The front of a robot's camera head should look like one dark face, with no screws showing. Design the pane that makes it.

Datum: middle of the head's front wall, x sideways, y up along the wall.
- The wall is 6 thick and 63 tall, 150 wide at its foot and 234 at its top. A recess for the pane will be cut to suit.
- Two camera lenses, 32 across, at x = ±35, y = 0. They come through flush with the face and must not look through plastic.
- Each camera has two countersunk M3 screws, 21.5 to either side of its lens, with heads 6.7 across.
- A light sensor's eye, 7.9 across, at x = 0, y = 17, also flush.
- It carries no load. 200 a year.

Black acrylic, laser-cut, gives a glossy edge and face straight from the machine and needs no paint. I take 2 mm, which leaves 4 mm of wall behind the recess for the screws' countersinks.

The outline is a trapezoid that follows the head: 146 wide at its foot, 218 at its top and 54 tall, with its middle 2.5 above the datum. At lens height it is about 179 wide, so it covers the outer screws, which reach 60 from the middle. Lower corners have a radius of 14, upper ones 3.

The lens holes are 32.6, so 0.3 is left all round for placing; the sensor's hole is a close 8. The narrowest strip, under a lens, is 8 mm, enough to handle safely. The pane is taped in after the cameras are screwed down.

The model, in build123d:

```python
"""Face window."""

from build123d import *

PANE_T = 2
FACE, FACE_V = (73, 109, 54), 2.5  # half widths below and above, height; its middle above the datum
LENS_X = 35
LENS_D = 32
LIGHT_EYE = (17, 8)  # height and diameter of the hole for the light sensor's eye


def mirrored(half):
    """A symmetric outline from its right half, with the corners rounded."""
    corners = half + [(-x, y, r) for x, y, r in half[::-1] if x]
    with BuildSketch() as sketch:
        Polygon(*[c[:2] for c in corners], align=None)
        for x, y, r in corners:
            if r:
                fillet(sketch.vertices().sort_by_distance((x, y, 0))[0], r)
    return sketch.sketch


def face_sketch(grow):
    low, high, tall = FACE
    return Pos(0, FACE_V) * mirrored([(low + grow, -tall / 2 - grow, 14), (high + grow, tall / 2 + grow, 3)])


with BuildPart() as pane:
    with BuildSketch():
        add(face_sketch(0))
        with GridLocations(2 * LENS_X, 0, 2, 1):
            Circle(LENS_D / 2 + 0.3, mode=Mode.SUBTRACT)
        with Locations((0, LIGHT_EYE[0])):
            Circle(LIGHT_EYE[1] / 2, mode=Mode.SUBTRACT)
    extrude(amount=PANE_T)

result = pane.part
```
